- See-through cover for a box holding one 152x152x6.35 mm photomask, underside at z 16.5; sideways play 0.45 mm.
- All positions from the centre of the box's base; y rearward, z up; mm.
- Tray: skirt lands at z 2.5 round a 165x181 dust rim, 3.5 high, between side walls 171.2 apart; inside the skirt a 165x161 rib, its top at z 15, runs under the gussets.
- Four rubber retainers, x ±67, y ±58.5: neck 2.4, 1.2 long; head 3 by 1, flush on top; shoulder z 27.8; 2.4 N each.
- Two latch levers, 43 long, y −4, on 1.5 pins at x ±91, z 23; lips reach 9 outward, stop at z 27.5; 13 N each.
- Two springs per lever, 4 across, 30 apart, x ±96, tops at z 28.75.
- Lifter: four points, x ±96, y ±55, z 24.5, 4 mm pins at the front; 50 N each. A finger may press a tab with 50 N at x ±100.
- Label 100x25; antistatic; washed at 50 °C; 5,000 yearly; mould without slides.

Seeing the plate and keeping static away after many washes calls for a clear, permanently antistatic ABS, injection moulded in a polished tool. Walls are 2.2 mm, with 2° of draft on the skirt.

- **Lifting:** four tabs, 3 mm thick, reach x 101. A 50 N press gives about 22 MPa at the root. The front two have slots 5 mm wide at the top for the pins.
- **Latches:** each side has a housing whose roof stops the lip and holds the springs in pockets 1.25 mm deep. Its cheeks carry the pivots in 1.6 mm holes, drilled after moulding. At z 23 the drill passes under the tabs.
- **No slides:** the core rises under tabs and roofs, so the wall there leans outward and thickens to about 3.3 mm.
- **Plate:** four gussets at y ±47 stop the glass sideways. Below z 22 they slope away to lead it in.
- **Top:** counterbored holes take the retainers flush, and a 122 x 42 mm field takes the label.

CAD program (build123d, mm):

```python
"""Cover."""

from math import radians, tan
from build123d import *

DRAFT = 2
SHUT_DRAFT = 3
LEAST_DRAFT = 0.5
EDGE_R = 1.5
SMALL_R = 0.8
ROOT_R = 0.6
MASK = 152
POINT_X = 67
RETAINER_Y = 58.5
NEST = MASK + 0.9  # between the stops, at the seats
WIDTH, DEPTH, HEIGHT, WALL, CORNER_R = 170, 186, 30, 2.2, 4
WINDOW_W, WINDOW_DEEP, SILL_Z = 122, 1, 8.5
LABEL_L, LABEL_Y, LABEL_R = 42, -65, 5
RIDGE_L, RIDGE_W, RIDGE_Y, RIDGE_PITCH = 112, 1, -77, 4
MARK_D, MARK_AT, MARK_DEEP, DIMPLE_D, GATE_D = 7, (72, -67), 0.3, 6, 3
TAB_X, TAB_Y, TAB_W, TAB_Z, TAB_T, TAB_R = 101, 55, 22, 24.5, 3, 5  # the loader carries the cover by its tabs
SLOT_X, SLOT_W = 92, 5
GUSSET_FOOT_X, GUSSET_Y, GUSSET_T = 81.5, 47, 1.3
GUSSET_KNEE_Z = 22  # above it the gusset is a stop for the mask, below it a lead-in
LATCH_Y, HOUSING_X, HOUSING_L, ROOF_T = -4, 100.5, 48, 2.5  # off centre, so that the cover goes on one way only
CHEEK_X, CHEEK_Z, BROW_Z = 93.5, 9.5, 23.5
FLOOR = 2.5
RIM_LEAD = 0.6
FRAME_Z = 15
PIVOT_X = 91
PIVOT_Z = 23
PIVOT_HOLE = 1.6
SPRING_ARM = 5
SPRING_PITCH = 30
POCKET_D = 4.5
POCKET_DEEP = 1.25
RETAINER_D = 3
HEAD_T = 1
NECK_HOLE = 2.2


def lean(height, angle):
    return height * tan(radians(angle))


SKIRT = HEIGHT - FLOOR
CEILING = HEIGHT - WALL
ROOF_Z = HEIGHT - ROOF_T
INNER_X = WIDTH / 2 - WALL
PIN_END = HOUSING_L / 2 + lean(HEIGHT - PIVOT_Z, SHUT_DRAFT)  # flush with the cheek
RETAINERS = GridLocations(2 * POINT_X, 2 * RETAINER_Y, 2, 2).local_locations
FROM_LEFT = (Align.MIN, Align.CENTER)
FROM_FOOT = (Align.CENTER, Align.MIN)
STANDING = (Align.CENTER, Align.CENTER, Align.MIN)


def up(z):
    return Plane.XY.offset(z)


def down(z):
    """A sketch plane that looks down; its x is mirrored."""
    return Plane((0, 0, z), x_dir=(-1, 0, 0), z_dir=(0, 0, -1))


def hull(inset, edge_r):
    """The cover's box with its two sunk windows; with an inset, the room inside it."""
    with BuildPart() as box:
        with BuildSketch(up(FLOOR)):
            RectangleRounded(WIDTH - 2 * inset, DEPTH - 2 * inset, CORNER_R - inset)
        extrude(amount=SKIRT - inset, taper=DRAFT)
        fillet(box.edges().group_by(Axis.Z)[-1], edge_r)
        with BuildSketch(down(HEIGHT)):
            with Locations((0, DEPTH / 2 - lean(SKIRT, DRAFT) - WINDOW_DEEP - inset)):
                Rectangle(WINDOW_W + 2 * inset, 10, align=FROM_FOOT)
            mirror(about=Plane.XZ)
        extrude(amount=HEIGHT - SILL_Z + inset, taper=DRAFT, mode=Mode.SUBTRACT)
    return box.part


def side_blanks():
    """The housing and the two tabs of one side, each filled in down to the foot of the skirt."""
    root = INNER_X - 2 * WALL
    with BuildPart() as blanks:
        flare = lean(SKIRT, SHUT_DRAFT)
        with BuildSketch(up(FLOOR)), Locations((root, LATCH_Y)):
            Rectangle(HOUSING_X + flare - root, HOUSING_L + 2 * flare, align=FROM_LEFT)
        extrude(amount=SKIRT, taper=SHUT_DRAFT)
        fillet(blanks.edges().filter_by_position(Axis.Z, SILL_Z, HEIGHT + 1).filter_by_position(Axis.X, INNER_X, TAB_X + flare), SMALL_R)
        flare = lean(TAB_Z - FLOOR, SHUT_DRAFT)
        with BuildSketch(up(FLOOR)), Locations((root, TAB_Y), (root, -TAB_Y)):
            Rectangle(TAB_X + flare - root, TAB_W + 2 * flare, align=FROM_LEFT)
        extrude(amount=TAB_Z - FLOOR, taper=SHUT_DRAFT)
        with BuildSketch(up(TAB_Z)) as tabs:
            with Locations((INNER_X - WALL, TAB_Y), (INNER_X - WALL, -TAB_Y)):
                Rectangle(TAB_X - INNER_X + WALL, TAB_W, align=FROM_LEFT)
            fillet(tabs.vertices().group_by(Axis.X)[-1], TAB_R)
        extrude(amount=TAB_T, taper=SHUT_DRAFT)
        with BuildSketch(down(TAB_Z + TAB_T)), Locations((-TAB_X, -TAB_Y)):  # the front ones are slotted
            SlotOverall(2 * (TAB_X - SLOT_X), SLOT_W)
        extrude(amount=TAB_T, taper=SHUT_DRAFT, mode=Mode.SUBTRACT)
        fillet(blanks.edges().filter_by(Axis.Z, tolerance=10).sort_by_distance((TAB_X, -TAB_Y, TAB_Z + TAB_T))[:2], EDGE_R)
    return blanks.part


def cover_outside():
    """The cover as a solid, with all that shows from above."""
    with BuildPart() as outside:
        add(side_blanks())
        mirror(about=Plane.YZ)
        add(hull(0, EDGE_R))
        roots = outside.edges().filter_by(Axis.Y).filter_by_position(Axis.Z, TAB_Z + TAB_T - 0.01, TAB_Z + TAB_T + 0.01)
        fillet([edge for edge in roots if abs(edge.center().X) < WIDTH / 2], SMALL_R)
        with BuildSketch(up(HEIGHT)):  # label field with two ridges, corner mark and gate dimple
            with Locations((0, LABEL_Y)):
                RectangleRounded(WINDOW_W, LABEL_L, LABEL_R)
            with Locations((0, RIDGE_Y)), GridLocations(0, RIDGE_PITCH, 1, 2):
                SlotOverall(RIDGE_L, RIDGE_W, mode=Mode.SUBTRACT)
            with Locations(MARK_AT):
                Circle(MARK_D / 2)
            Circle(DIMPLE_D / 2)
            Circle(GATE_D / 2, mode=Mode.SUBTRACT)
        extrude(amount=-MARK_DEEP, mode=Mode.SUBTRACT)
        with Locations(up(HEIGHT)), Locations(*RETAINERS):  # the retainers' heads lie flush
            Hole(RETAINER_D / 2, HEAD_T)
    return outside.part


def side_hollows():
    """What is open in the housing and under the tabs of one side; the wall there is drafted the other way."""
    def wall(z):
        return WIDTH / 2 + lean(z - FLOOR, LEAST_DRAFT), z

    far, across = TAB_X + 5, Plane.XZ.offset(-LATCH_Y)
    with BuildPart() as hollows:
        with BuildSketch(across):  # room for the lever
            Polygon(wall(FLOOR), (far, FLOOR), (far, ROOF_Z), wall(ROOF_Z), align=None)
        extrude(amount=HOUSING_L / 2 - WALL + lean(ROOF_T, SHUT_DRAFT), both=True)
        draft(hollows.faces().filter_by(Axis.Y), up(ROOF_Z), SHUT_DRAFT)
        fillet(hollows.edges().group_by(Axis.Z)[-1].sort_by(Axis.X)[:3], ROOT_R)
        with BuildSketch(across) as cheek:  # outline of the cheeks
            foot_x = CHEEK_X - lean(BROW_Z - CHEEK_Z, DRAFT)
            Polygon(wall(FLOOR), (far, FLOOR), (far, BROW_Z), (CHEEK_X, BROW_Z), (foot_x, CHEEK_Z), wall(CHEEK_Z), align=None)
            fillet(cheek.vertices().filter_by_position(Axis.X, PIVOT_X, HOUSING_X), SMALL_R)
        extrude(amount=HOUSING_L / 2 + 4, both=True)
        with BuildSketch(Plane.XZ.offset(TAB_Y), Plane.XZ.offset(-TAB_Y)) as under_tab:
            Polygon(wall(FLOOR), (far, FLOOR), (far, TAB_Z), wall(TAB_Z), align=None)
            fillet(under_tab.vertices().sort_by_distance((0, HEIGHT))[0], SMALL_R)
        extrude(amount=TAB_W / 2 + 4, both=True)
        with Locations((PIVOT_X + SPRING_ARM, LATCH_Y, ROOF_Z)), GridLocations(0, SPRING_PITCH, 1, 2):
            Cylinder(POCKET_D / 2, POCKET_DEEP, align=STANDING)
    return hollows.part


drilled = True

with BuildPart() as gusset:  # four of them stop the mask at its sides; their feet stay clear of the tray's rib
    for x, z in ((NEST / 2 - lean(CEILING - GUSSET_KNEE_Z, LEAST_DRAFT), CEILING), (NEST / 2, GUSSET_KNEE_Z), (GUSSET_FOOT_X, FRAME_Z + RIM_LEAD)):
        with BuildSketch(up(z)), Locations((x, 0)):
            Rectangle(INNER_X + WALL / 4 - x, GUSSET_T - 2 * lean(CEILING - z, LEAST_DRAFT), align=FROM_LEFT)
    loft(ruled=True)
hollows = side_hollows()
with BuildPart() as cover:
    add(cover_outside())
    add([hull(WALL, SMALL_R), hollows, hollows.mirror(Plane.YZ)], mode=Mode.SUBTRACT)
    with GridLocations(0, 2 * GUSSET_Y, 1, 2), PolarLocations(0, 2):
        add(gusset.part)
    with Locations(up(CEILING)), Locations(*RETAINERS):
        Cylinder(NECK_HOLE / 2, WALL, align=STANDING, mode=Mode.SUBTRACT)
    if drilled:
        with Locations((0, LATCH_Y, PIVOT_Z)), GridLocations(2 * PIVOT_X, 0, 2, 1):
            Cylinder(PIVOT_HOLE / 2, 2 * PIN_END + 1, rotation=(90, 0, 0), mode=Mode.SUBTRACT)

result = cover.part
```
